A small sliding pin keeps a 5 kg spring bar from falling out of its socket when the bar is not under load. The bar is pushed in from below and must latch by itself.

Measured along the pin from the socket's outer surface:
- The socket is 50 mm outside and 33.3 mm inside, with an 8.4 mm cross hole.
- The bar's leg is 32 mm round, with a groove 10 mm wide and 24 mm in diameter at its floor. Its leading edge is chamfered at 30° to its axis.
- A 0.6 mm spring leaf pushes the pin in. It lies 2 mm off the surface and holds the pin in a keyhole: 10.5 mm entry, 6.3 mm slot.
- Lifting the leaf 6 mm must free the bar.
- The catch must be at least 2.5 mm deep with the leg central. Grease, grit, salt.

Quantity: 20,000 a year.

The rising leg has to push the pin aside, so the nose has a slope at the same 30° as the leg's chamfer. The two faces meet along a line and do not dig in. The slope must always face down. Two flats, 6 mm apart, engage the leaf's slot and stop the pin from turning. These two are alike, so alone they would also let the pin be fitted half a turn round, with its slope up. It would then block the rising leg, and a bar let past it by hand could push it out and fall. A third flat therefore cuts the top of the neck back to 2 mm from the pin's axis, and the leaf's designer is asked to end the slot 3 mm above that axis instead of 6 mm. With its slope up, the pin has the neck's full 5 mm at that end and sits 2 mm too low in the slot. The leaf's screw hole then misses the socket's by 2 mm, against about 0.5 mm of play, and the leaf cannot be fastened. In a leaf with the 6 mm slot end the pin would still go in both ways, so the two changes belong together. Until the leaf has its shorter slot, every fitted pin must be tried with a leg pushed up from below, which has to latch by itself and hang.

The 8 mm body is 12.5 mm long. With its head on the socket it reaches 3.5 mm inside the leg's surface and stops 0.5 mm short of the groove's floor when the leg is central. Pulled out 4.5 mm, it clears the leg.

The head is 10 mm across and 7 mm high. The flats are cut from 2 to 4 mm above its seat, where the leaf lies, and after 1.4 mm of play the cap above them lets the leaf lift the pin.

It is cold-headed from 16MnCr5. The flats are milled, the nose is ground and case-hardened against wear, and the pin is zinc plated.

CAD program (FreeCAD, mm):

```python
"""Retainer pin. Its head seats on the socket and keeps its nose off the floor of the bar's groove."""

from math import radians, tan

import FreeCAD as App
import Part
from FreeCAD import Vector

SOCKET_D = 50
BAR_D = 32
LEAD_IN = 30  # the leg's chamfer and the retainer's nose, from the leg's axis
LATCH_D, LATCH_HEAD_D, LATCH_HEAD_H, LATCH_EDGE = 8, 10, 7, 1
LATCH_FLATS = 6
LATCH_KEY = 2  # from the axis up to the third flat; the leaf's slot is to end 1 mm above it
LATCH_NECK = 2
LATCH_CATCH = 3.5
LEAF_STEP = 2
LATCH_LENGTH = (SOCKET_D - BAR_D) / 2 + LATCH_CATCH

pin = Part.makeCylinder(LATCH_HEAD_D / 2, LATCH_HEAD_H)
top_edges = [e for e in pin.Edges if e.BoundBox.ZMin > LATCH_HEAD_H / 2]
pin = pin.makeFillet(LATCH_EDGE, top_edges)
pin = pin.fuse(Part.makeCylinder(LATCH_D / 2, LATCH_LENGTH, Vector(0, 0, -LATCH_LENGTH)))

flats = [
    Part.makeBox(LATCH_D, LATCH_HEAD_D, LATCH_NECK, Vector(x, -LATCH_HEAD_D / 2, LEAF_STEP))
    for x in (-LATCH_FLATS / 2 - LATCH_D, LATCH_FLATS / 2)
]
pin = pin.cut(flats)  # flats in the leaf's slot keep the slope down

key = Part.makeBox(
    LATCH_HEAD_D, LATCH_D, LATCH_NECK, Vector(-LATCH_HEAD_D / 2, LATCH_KEY, LEAF_STEP)
)
pin = pin.cut(key)  # with the slope up, the neck's uncut end meets the slot's end too soon

# the wedge runs on past the pin's side, at the same angle
run = LATCH_CATCH / tan(radians(LEAD_IN))
toe = Vector(-LATCH_D, -LATCH_D / 2 + run, -LATCH_LENGTH)
slope = Part.Face(
    Part.makePolygon(
        [toe, toe + Vector(0, -2 * run, 2 * LATCH_CATCH), toe + Vector(0, -2 * run, 0), toe]
    )
).extrude(Vector(2 * LATCH_D, 0, 0))
pin = pin.cut(slope)  # the rising bar pushes the pin out by this slope

result = pin.removeSplitter()
Part.show(result)
```
